- Holds a cluster of six removable canisters on a robot's shell. 40 a year.
- Datum: the cluster's axis, level with the canisters' floors; z toward their mouths.
- Canisters: rounded triangles, 55 mm long, their centres on a 19.8 mm radius with one corner toward the axis. Neighbours' flats are parallel and 2.03 mm apart. The outer corners have a 6 mm radius.
- Each inner flat has a dent, 4 × 2.2 mm and 0.45 mm deep, at z 53.
- Canisters must slide in from the mouth end, click, and not fall outward. The cluster points 28° above level.
- The mount's face is at z −1.5. It has a hexagonal socket, 6 mm across flats and 2.2 mm deep, with a hole for a 2 × 10 mm screw driven from the mouth end.
- Load: about 0.8 N, plus players' hands.

The gaps between the canisters are the natural place for the structure. Six webs, 1.9 mm thick, run out from a hub, and each one serves the two canisters beside it. Outside the flats each web spreads into a clip with 1.3 mm lips that hook round the rounded corners. A canister can therefore only leave along its own length, and small ridges on the webs click into its dents.

The clips are 10 mm high, up to the canisters' mouths. Within a radius of 21.5 mm the webs are only 4.5 mm high, to save mass.

A 10 mm stem carries the load down to the mount. It is hollow, with an 8.2 mm bore, so the screw and its driver go in from the mouth end. A funnel leads the screw to its seat, 2 mm above the mount's face. The hexagonal key, 5.8 mm across, keeps the cluster from turning.

It is printed in ABS on its webs, stem up.

The part in CadQuery (millimetres):

```python
"""Side spider."""

import cadquery as cq

SLIP = 0.2  # on the diameter of a joint that slides together
SNUG = 0.1  # across a joint that a catch holds, where it must not rattle
CATCH, CATCH_RAMP = 0.45, 0.7  # height and flanks of a ridge that clicks in
LEAD = 0.4  # lead-in and edge chamfer
SCREW_CLEAR = 2.4
SCREW_SINK = 4.4
CAN_L = 55
CAN_SIDE = 10
CAN_CORNER = 6
CAN_CIRCLE = 19.8
DENT, DENT_Z = (4, 2.2), {"top": 17, "side": 53}  # on a canister's two inner flats
SPIDER_H, CLIP_W, CLIP_T, SPIDER_HUB_R = 10, 10.4, 1.3, 8.5
SPIDER_WEB_H, SPIDER_WEB_R = 4.5, 21.5  # inside the clips a spider is lower
STEM_D, STEM_BORE, STEM_KEY, STEM_KEY_L, STEM_FLOOR = 10, 8.2, 6, 2, 2
SIDE_STEM = 1.5

top = CAN_L
stem = SIDE_STEM
dent = DENT_Z["side"]


def ridge(length, width, z, grow=0):
    """A catch on the +x flat of a canister, long in y; its sloping flanks let it click both ways."""
    w = width / 2
    flat = CAN_SIDE / 12 ** 0.5 + CAN_CORNER + grow
    return (
        cq.Workplane("XZ", origin=(flat, 0, z))
        .polyline([(SNUG, -w), (SNUG, w), (0, w), (-CATCH, w - CATCH_RAMP), (-CATCH, CATCH_RAMP - w), (0, -w)])
        .close()
        .extrude(length / 2, both=True)
    )


def can(grow=0):
    """The rounded triangle of a canister, as high as the spider; one corner points to the cluster's middle."""
    return (
        cq.Workplane("XY", origin=(CAN_CIRCLE, 0, top))
        .transformed(rotate=(0, 0, 180))
        .polygon(3, 2 * CAN_SIDE / 3 ** 0.5)
        .offset2D(CAN_CORNER + grow)
        .extrude(-SPIDER_H)
    )


def ring(body):
    """Six of a body around the z axis."""
    bodies = body
    for i in range(1, 6):
        bodies = bodies.union(body.rotate((0, 0, 0), (0, 0, 1), 60 * i))
    return bodies


seat, funnel = STEM_FLOOR - stem, (STEM_BORE - SCREW_SINK) / 2

# clips between the canisters, around a hub
arm = (
    cq.Workplane("XY", origin=(0, 0, top))
    .center(CAN_CIRCLE, 0)
    .rect(2 * CAN_CIRCLE, CLIP_W)
    .extrude(-SPIDER_H)
    .rotate((0, 0, 0), (0, 0, 1), 30)
)
hub = cq.Workplane("XY", origin=(0, 0, top)).circle(SPIDER_HUB_R).extrude(-SPIDER_H)
web_space = cq.Workplane("XY", origin=(0, 0, top - SPIDER_WEB_H)).circle(SPIDER_WEB_R).extrude(-SPIDER_H)
part = ring(can(CLIP_T)).intersect(ring(arm)).union(hub).cut(ring(can(SNUG / 2))).cut(web_space)

# catches on the two inner flats of each canister
catch = ridge(DENT[0] - LEAD, DENT[1] - SLIP, dent, SNUG / 2)
catches = (
    catch.rotate((0, 0, 0), (0, 0, 1), 120)
    .union(catch.rotate((0, 0, 0), (0, 0, 1), 240))
    .translate((CAN_CIRCLE, 0, 0))
)
part = part.union(ring(catches))

# stem with its key
tube = cq.Workplane("XY", origin=(0, 0, top)).circle(STEM_D / 2).extrude(-(top + stem))
key = (
    cq.Workplane("XY", origin=(0, 0, -stem))
    .polygon(6, 2 * (STEM_KEY - SLIP) / 3 ** 0.5)
    .extrude(-STEM_KEY_L)
    .faces("<Z")
    .edges()
    .chamfer(LEAD)
)
bore = (
    cq.Workplane("XZ")
    .polyline([
        (0, top), (0, -stem - STEM_KEY_L), (SCREW_CLEAR / 2, -stem - STEM_KEY_L), (SCREW_CLEAR / 2, seat), (SCREW_SINK / 2, seat),
        (SCREW_SINK / 2, seat + 1), (STEM_BORE / 2, seat + 1 + funnel), (STEM_BORE / 2, top),
    ])
    .close()
    .revolve(360, (0, 0, 0), (0, 1, 0))
)

result = part.union(tube).union(key).cut(bore)
```
